The rear cover of a laboratory analyser has two upright sides and an open top. This part closes the top and carries the hinges of the front hood.

- Datum, mm: x=0 middle, y=0 instrument front, z=0 bench.
- Sides: 1.5 mm steel DC01, inner faces x=±223.5, y 101 to 360, top edges z=423.45. The joint is permanent, with a smooth outer corner and a top face at z=425.
- The hood's rear edge is at y=99; leave 2 mm.
- The rear panel below reaches y=358.5 and z=421.5. Cover its edge without touching it.
- Two hinges stand on top. M5 screws reach them from below at x=±147 and ±175, y=116, through a 3 mm steel bar under y 103 to 140.
- The hood weighs 2.13 x 9.81 = 21 N. Open, its hinge stops pass on about 700 N mm in all (estimate).
- The hood is earthed through this part: its earth lead ends on a hinge screw under the bar, which is zinc-plated, and one side carries the earth stud.
- Wiped with bleach by hand.
- 150 a year.

A flat plate is enough here. The steel bar under the front edge stiffens it where the hinges pull, and the sides hold both ends, so no edge needs a fold. It is laser cut from 1.5 mm steel DC01, to weld to sides of the same sheet, and is powder coated with them. Powder insulates, so a plate coated all over would leave the hood without a sure earth. Before coating, the underside is therefore masked where the bar lies, from y=102 to 141 and x=-216 to 216, so that the bar is clamped against bare steel; a thin film of grease, wiped on before the bar is fitted, keeps rust away there.

The plate is 446.9 mm wide, which leaves 0.05 mm to each side's inner face. It lies just above the sides' top edges, so the sheets meet corner to corner. That leaves an open groove of 1.5 x 1.5 mm along each joint, which the weld fills before it is ground flush.

From y=101 to 360 it keeps the 2 mm gap to the hood and overhangs the rear panel by 1.5 mm. Four 5.5 mm holes give the M5 hinge screws 0.25 mm of play all round.

The front and rear edges are broken by 0.3 mm, because hands wipe over them. The weld edges stay square.

The part in CadQuery (millimetres):

```python
"""Roof."""

import cadquery as cq

HALF, DEPTH = 225, 360
TOP_Z = 425
GAP = 1  # half the gap round the hood
SKIN = 1.5  # steel covers
EDGE_BREAK = 0.3  # brushed onto the cut edges of the large outer panels
INNER = HALF - SKIN
CEILING_Z = TOP_Z - SKIN
HINGE_X = 161
HINGE_Y = 100
SIDES = (-1, 1)

HINGE_SCREWS = [(s * HINGE_X + x, HINGE_Y + 16) for s in SIDES for x in (-14, 14)]

# Breaks the cut edges on both sides of the panel. Screw holes and weld seams stay square.
# The underside is masked from powder at x -216 to 216, y 102 to 141: the hood's earth passes there from the bar.
result = (
    cq.Workplane("XY", origin=(0, HINGE_Y + GAP, CEILING_Z))
    .box(2 * (INNER - 0.05), DEPTH - HINGE_Y - GAP, SKIN, centered=(True, False, False))
    .edges("|X")
    .chamfer(EDGE_BREAK)
    .faces(">Z")
    .workplane(origin=(0, 0, TOP_Z))
    .pushPoints(HINGE_SCREWS)
    .hole(5.5)
)
```
